Gas flow at a cutting torch is set by hand, with gloves on. Design the needle, turned by the fingers; three per torch, 600 a year.

The brass body is given. Distances run outward from the seat's edge:
- seat hole, 3 mm in diameter, ending at 0
- chamber of 7.3, from 0 to 7; the gas enters from the side, through a hole of 4 centred at 6
- thread M8×0.75, from 7 to 14
- smooth bore of 10, from 14 to 22, its last 0.9 a lead-in
- wider mouth of 12.5, from 22 to the body's face at 28
- a retaining screw, 3 mm in diameter, crosses at 24; its tip stops 3.0 from the axis.

Oxygen at up to 12 bar, or propane, must not leak out along the needle at any setting. It must shut fully, open by about four turns, and never come out by itself or by hand. An O-ring 7.5 × 1.5 is stocked. No grease may be used with oxygen. The arms of the body are 22 wide.

Brass is safe with oxygen and turns cleanly, so the needle is turned from C360 bar. Cone, thread, groove and neck are cut in one chucking, which keeps the cone true to the thread.

The cone is 3 across exactly at the seat's edge and tapers 1 in 3 on the radius, so flow rises gradually. One turn lifts it 0.75.

The O-ring sits in a groove of 7.6 in the 10 mm bore. That leaves 1.2 for a 1.5 cord, a 20% squeeze. Behind it a neck of 5.6 runs from 19.5 to 27. The retaining screw stands in this neck with 0.2 to spare, and stops the needle after 3 mm, or four turns. The groove then ends at 21, still inside the smooth bore.

At 12 bar the gas pushes out with 1.2 × 78.5 = 94 N. The thread carries that, and 3 mm of full thread stays engaged when fully open. The knob is 22 across, like the body's arms, and clears the body by 2 when shut. Gloves grip a smooth rim poorly, so it has a straight knurl of 1 mm pitch from 31 to 38: 69 grooves, 0.4 deep, which run out in the chamfers.

The model, in OpenSCAD:

```openscad
// Valve needle. Its cone shuts the seat on z = 0; M8x0.75, with an O-ring groove and the keeper's neck behind the thread.

$fn = 96;

NEEDLE_RING_Z = 17;
NEEDLE_GROOVE = [7.6, 2];
NEEDLE_NECK_D = 5.6;
NEEDLE_NECK = [19.5, 27];
NEEDLE_SEAL = 10;
NEEDLE_KNOB_D = 22;
NEEDLE_KNOB = [30, 40];
NEEDLE_KNURL = [1, 0.4];  // pitch and depth

land = NEEDLE_SEAL / 2 - 0.03;
r = NEEDLE_KNOB_D / 2;
face = NEEDLE_KNOB[0];
top = NEEDLE_KNOB[1];

function about(half, middle = 0) = [middle - half, middle + half];

// Corners (r, z) of a groove that is cut from the land down to root.
function groove(root, span) = [
    [land, span[0]], [root, span[0]], [root, span[1]], [land, span[1]]
];

tip = [
    [0, -3], [0.5, -3], [2.5, 3], [2.5, 7.5], [3.5, 7.5],
    [4, 8], [4, 13.5], [3.4, 13.5], [3.4, 15]
];
grooves = concat(
    groove(NEEDLE_GROOVE[0] / 2, about(NEEDLE_GROOVE[1] / 2, NEEDLE_RING_Z)),
    groove(NEEDLE_NECK_D / 2, NEEDLE_NECK)
);
knob = [
    [land, face], [r - 1, face], [r, face + 1],
    [r, top - 2], [r - 2, top], [0, top]
];

// Straight grooves for gloved fingers; they run out in the rim's chamfers.
module knurl() {
    count = round(PI * NEEDLE_KNOB_D / NEEDLE_KNURL[0]);
    depth = NEEDLE_KNURL[1];
    translate([0, 0, face])
        linear_extrude(height = top - face)
            for (k = [0 : count - 1])
                rotate(360 * k / count)
                    polygon([[r - depth, 0], [r, -depth], [r + depth, 0], [r, depth]]);
}

difference() {
    rotate_extrude()
        polygon(concat(tip, [[land, 15]], grooves, knob));
    knurl();
}
```
